This holder locates one end of a 76 x 26 x 1 mm glass slide on a microscope stage. It's fixed by a thumb screw in an M3 hole in the top of a brass bar 4.5 mm thick, and must shift 1 mm each way along the bar. From that hole, the bar ends 9 mm outwards, its front face is 6.5 mm forwards, and a scale strip begins 5.5 mm backwards. A groove 8 mm wide and 1 mm deep runs from the bar's end to 24 mm inwards. The slide lies on the plate under the bar, its long edge 9 mm in front of the hole and its end 1 mm outwards of it. A spring elsewhere presses it into this corner with about 0.5 N. Chipped slide corners mustn't upset the fit. 200 a year.

The slide needs two faces at right angles, one for its long edge and one for its end, so both are milled on a single brass piece, finished black.

A 3 mm thick top lies on the bar, with a 7.9 mm key in the groove that keeps it square. The 3.4 mm wide slot gives the screw its 1 mm each way. In front, a ledge 2.4 mm thick drops past the bar's face with 0.1 mm to spare, and the slide's long edge rests against it. From its foot a 2 mm thick jaw reaches 11 mm forwards to stop the slide's end.

Ledge and jaw stop 0.1 mm above the plate. They don't scrape it, and a 1 mm slide can't creep under them. Where they meet, a 3.2 mm wide pocket is cut back into the jaw, so a chipped or burred corner doesn't bear on the jaw. The rear edge stays 0.3 mm clear of the scale.

The model, in FreeCAD:

```python
"""Near finger."""

import FreeCAD as App
import Part
from FreeCAD import Vector

BAR_W = 16
BAR_L = 92
BAR_T = 4.5
FINGER_X, FINGER_Y, FINGER_T, FINGER_GROOVE, SLIDE_L = -1.5, 37, 3, 8, 76  # grips a 76 x 26 slide


def block(xs, ys, zs):
    size = [b - a for a, b in (xs, ys, zs)]
    return Part.makeBox(*size, Vector(xs[0], ys[0], zs[0]))


def both(width):
    return -width / 2, width / 2


def slot(centre, travel, width, height):
    """A slot along y, with its end arcs' centres travel apart."""
    r, h = width / 2, travel / 2
    right_top, left_top = centre + Vector(r, h, 0), centre + Vector(-r, h, 0)
    left_bottom, right_bottom = centre + Vector(-r, -h, 0), centre + Vector(r, -h, 0)
    wire = Part.Wire([
        Part.Arc(right_top, centre + Vector(0, h + r, 0), left_top).toShape(),
        Part.LineSegment(left_top, left_bottom).toShape(),
        Part.Arc(left_bottom, centre + Vector(0, -h - r, 0), right_bottom).toShape(),
        Part.LineSegment(right_bottom, right_top).toShape(),
    ])
    return Part.Face(wire).extrude(Vector(0, 0, height))


FINGER_FLOOR, FINGER_END, LEDGE_BACK = 0.1 - BAR_T, BAR_L / 2 - FINGER_Y, -BAR_W / 2 - FINGER_X - 0.1
LEDGE_X = LEDGE_BACK - 2.4  # the slide's long edge lies against it


def finger():
    """The origin is on the bar's top, under the thumb screw."""
    plate = block((LEDGE_X, 5.2), (-FINGER_END, 10), (0, FINGER_T))
    tongue = block(both(FINGER_GROOVE - 0.1), (-FINGER_END, 4), (-0.9, 0))
    ledge = block((LEDGE_X, LEDGE_BACK), (-FINGER_END, 10), (FINGER_FLOOR, 0))
    return plate.fuse(tongue).fuse(ledge).cut(slot(Vector(0, 0, -FINGER_T), 2, 3.4, 2 * FINGER_T))


jaw, reach = FINGER_Y - SLIDE_L / 2, 20
points = [(LEDGE_X, jaw), (-reach, jaw), (-reach, jaw - 3), (LEDGE_X, -FINGER_END), (LEDGE_X, jaw)]
outline = Part.makePolygon([Vector(x, y, FINGER_FLOOR) for x, y in points])
arm = Part.Face(outline).extrude(Vector(0, 0, 2))
relief = slot(Vector(LEDGE_X - 1.6, jaw, FINGER_FLOOR), 1, 3.2, 2)  # clears the slide's corner

result = finger().fuse(arm.cut(relief)).removeSplitter()
Part.show(result)
```
